Rear half of a toy robot's hollow head, including its half of the neck on which the head is turned by hand. Datum: the head's centre, on the seam plane; z is up.

1. The front half meets it on the seam plane. Its outline there is an ellipse 34.6 mm wide and 32.8 high, with round ears that reach x = ±20.5 and a low crest on top.
2. At x = 0, z = −4.4 the front half has a boss ending in a spigot 4.4 mm across and 1.8 long, with a 1.8 mm pilot hole through it that goes on 5.5 deep from the seam. At x = ±10.8, z = 10.1 it has holes 1.8 mm across and 2.6 deep.
3. The body's roof has an 11.4 mm hole, its top at z = −16.0 and its underside at −18.9. Below that, 14.5 mm across is free. The body is two shells, front and rear, that part through the middle of this hole and close round the neck.
4. An O-ring 9 × 1.5 gives the neck its friction. The head must not lift out.
5. 60 N may press on the crown.
6. 200,000 a year, glossy white.

The half ball, ears, crest and half neck all open toward the seam, so one two-plate mould forms them in white ABS with a 1.3 mm wall.

One screw, 2.3 × 8, closes the head. It goes down a 4.7 mm well from behind, out of sight of the face. The well's floor is 3 mm from the seam, so the screw ends 5 mm past the seam, 0.5 mm short of the pilot's end, and with the spigot it has 6.8 mm to bite in. The boss has a 4.6 mm seat for the spigot, which leaves 1.2 mm of floor to clamp. Two 1.6 mm pins near the crown keep the halves in line where the screw is far away.

The neck has a 13 mm collar that rests on the roof when the crown is pressed, and a 13.5 mm flange below the roof that keeps the head from lifting out. Between them is a groove 9 mm across and 2.2 wide. In the 11.4 mm hole it leaves the 1.5 mm cord 1.2 mm, a squeeze of 20%.

The part in FreeCAD (millimetres):

```python
"""Head rear. Modelled with its skin toward -y; it is turned half round about z to meet the front half."""

import math
import FreeCAD as App
import Part
from FreeCAD import Vector


def mirrored(*points):
    """A symmetric outline from its corners on the left side."""
    return (*points, *((-x, v) for x, v in reversed(points) if x))


LEFT, RIGHT = 1, -1
WALL = 1.3
DRAFT = 1.5
GAP = 0.15  # beside pieces that only lie together
LEAD_IN = 0.3  # chamfer of bores, pins and shafts
HEAD_Z, HEAD_RADIUS, HEAD_RISE = 103.2, 17.3, 16.4
HEAD_DEPTH = 17.4
EAR = (15, -1.4, ((0, -2), (7.8, -2), (7.1, 2.5), (5.5, 3), (4.9, 4.7), (0, 5.5)))
EAR_ROOM = ((0, -2), (4.6, -2), (3.8, 3.4), (0, 4.1))
CREST = mirrored((6, 12.6), (9.8, 14), (9.8, 19))
CREST_HEIGHT = 0.8
WELL_D, WELL_FLOOR, WELL_WALL = 4.7, 3, 1
CLEARANCE_D = 2.5
SPIGOT_D, SPIGOT_LENGTH = 4.4, 1.8
PIN_D, PIN_LENGTH, PIN_BOSS_D = 1.6, 2.2, 4
RUN = 0.2  # clearance on a diameter, and the float of what runs between two faces
RIB_DRAFT = 0.6
HEAD_SCREW = (0, -4.4)
HEAD_PIN = (10.8, 10.1)
COLLAR_Z, NECK_D = 87.2, 13
SQUEEZE = 0.2  # share of their cord by which the O-rings of neck and shoulders are squeezed
NECK_GROOVE_D, NECK_GROOVE_WIDTH, NECK_CORD, THROAT_D = 9, 2.2, 1.5, 5.8
NECK_SEAT_D = NECK_GROOVE_D + 2 * NECK_CORD * (1 - SQUEEZE)
NECK_FLANGE_D, NECK_FLANGE_Z = 13.5, (82.3, 84)


def outline(corners):
    """A closed wire from its corners, each a point and the radius that rounds it."""
    ends, arcs = [], []
    for i, (point, radius) in enumerate(corners):
        if not radius:
            ends.append((point, point))
            arcs.append(None)
            continue
        back = (corners[i - 1][0] - point).normalize()
        ahead = (corners[(i + 1) % len(corners)][0] - point).normalize()
        half = back.getAngle(ahead) / 2
        reach = radius / math.tan(half)
        start, end = point + back * reach, point + ahead * reach
        middle = point + (back + ahead).normalize() * (radius / math.sin(half) - radius)
        ends.append((start, end))
        arcs.append(Part.Arc(start, middle, end).toShape())
    edges = []
    for i, arc in enumerate(arcs):
        if arc:
            edges.append(arc)
        edges.append(Part.makeLine(ends[i][1], ends[(i + 1) % len(ends)][0]))
    return Part.Wire(edges)


def section(points, radius, depth):
    """The outline of a drafted prism at a depth; points run counterclockwise in x and z and hold at depth 0."""
    inset = depth * math.tan(math.radians(DRAFT))
    flat = [Vector(x, -depth, z) for x, z in points]
    corners = []
    for i, point in enumerate(flat):
        a = (point - flat[i - 1]).normalize()
        b = (flat[(i + 1) % len(flat)] - point).normalize()
        n1, n2 = Vector(-a.z, 0, a.x), Vector(-b.z, 0, b.x)
        corners.append((point + (n1 + n2) * (inset / (1 + n1.dot(n2))), radius - inset))
    return outline(corners)


def turned(profile, radius=0.0):
    """A solid about z from its outline (r, z), which starts and ends on the axis; radius rounds its corners."""
    wire = outline([(Vector(0, r, z), radius if r else 0) for r, z in profile])
    return Part.Face(wire).revolve(Vector(0, 0, 0), Vector(0, 0, 1), 360)


def side_discs(x, z, profile, radius=0.0):
    """The round bosses on the seam of the left and the right side."""
    discs = []
    for hand in (LEFT, RIGHT):
        disc = turned(profile, radius)
        disc.Placement = App.Placement(Vector(hand * x, 0, z), App.Rotation(Vector(0, 1, 0), hand * 90))
        discs.append(disc)
    return discs


def post(x, z, d, start, end, taper=0.0):
    """A round pin along the draw, d across at the depth start; a positive taper narrows it toward end."""
    length = end - start
    if taper:
        pin = Part.makeCone(d / 2, d / 2 - length * math.tan(math.radians(taper)), length)
    else:
        pin = Part.makeCylinder(d / 2, length)
    pin.Placement = App.Placement(Vector(x, -start, z), App.Rotation(Vector(1, 0, 0), 90))
    return pin


def peg(x, z, d, length):
    """A peg with a chamfered tip, standing on the seam."""
    stud = Part.makeCylinder(d / 2, length, Vector(x, 0, z), Vector(0, 1, 0))
    return stud.makeChamfer(LEAD_IN, [e for e in stud.Edges if e.CenterOfMass.y > length - 0.01])


HEAD_PINS = [(hand * HEAD_PIN[0], HEAD_PIN[1]) for hand in (LEFT, RIGHT)]


def skull(grow=0.0):
    """The head's ball."""
    radius, rise = HEAD_RADIUS + grow, HEAD_RISE + grow
    arc = Part.ArcOfEllipse(Part.Ellipse(Vector(0, 0, 0), radius, rise), 0, math.pi).toShape()
    axis = Part.makeLine(Vector(-radius, 0, 0), Vector(radius, 0, 0))
    ball = Part.Face(Part.Wire([arc, axis])).revolve(Vector(0, 0, 0), Vector(1, 0, 0), 360)
    stretch = App.Matrix()
    stretch.scale(1, (HEAD_DEPTH + grow) / rise, 1)
    return ball.transformGeometry(stretch)


def neck():
    """Collar, journal, groove and flange; the body's shells squeeze an O-ring in the groove, so that the head stays where it is turned."""
    low, high, collar = (z - HEAD_Z for z in (*NECK_FLANGE_Z, COLLAR_Z + GAP))
    groove, journal, land = NECK_GROOVE_D / 2, (NECK_SEAT_D - RUN) / 2, high + NECK_GROOVE_WIDTH
    return turned(((0, low - 0.2), (NECK_FLANGE_D / 2, low), (NECK_FLANGE_D / 2, high - 0.05), (groove, high), (groove, land), (journal, land + 0.05),
                   (journal, collar - 0.05), (NECK_D / 2, collar), (NECK_D / 2, collar + 2.2), (0, collar + 2.4)))


def head_skin():
    crest = Part.makeLoft([section(CREST, 0.8, depth) for depth in (-1, 20)], True, True)
    crest = crest.common(skull(CREST_HEIGHT))
    skin = skull().multiFuse([crest, *side_discs(*EAR, 0.5), neck()])
    # only the half toward -y, from the seam out
    skin = skin.common(Part.makeBox(60, 30, 60, Vector(-30, -30, -30)))
    return skin.cut(post(*HEAD_SCREW, WELL_D, WELL_FLOOR, 34, -RIB_DRAFT))


def head_room():
    """The hollow of the head, its ears and its neck, around the posts that reach from the wall to the seam"""
    low, bore = NECK_FLANGE_Z[0] - HEAD_Z, THROAT_D / 2
    throat = turned(((0, low - 0.8), (bore, low - 0.6), (bore, -13), (0, -12)))
    room = skull(-WALL).multiFuse([*side_discs(*EAR[:2], EAR_ROOM), throat])
    screw_boss = post(*HEAD_SCREW, WELL_D + 2 * WELL_WALL, -1, 34, -RIB_DRAFT)
    pin_bosses = [post(x, z, PIN_BOSS_D, -1, 34, -RIB_DRAFT) for x, z in HEAD_PINS]
    for boss in (screw_boss, *pin_bosses):
        room = room.cut(boss)
    return room


shell = head_skin().cut(head_room())

# the screw hole, and the seat on whose floor the spigot is clamped
shell = shell.cut(post(*HEAD_SCREW, SPIGOT_D + RUN, -1, SPIGOT_LENGTH))
shell = shell.cut(post(*HEAD_SCREW, CLEARANCE_D, SPIGOT_LENGTH, WELL_FLOOR + 0.3))

# the pins reach past the seam
for x, z in HEAD_PINS:
    shell = shell.fuse(peg(x, z, PIN_D, PIN_LENGTH))

result = shell
Part.show(result)
```
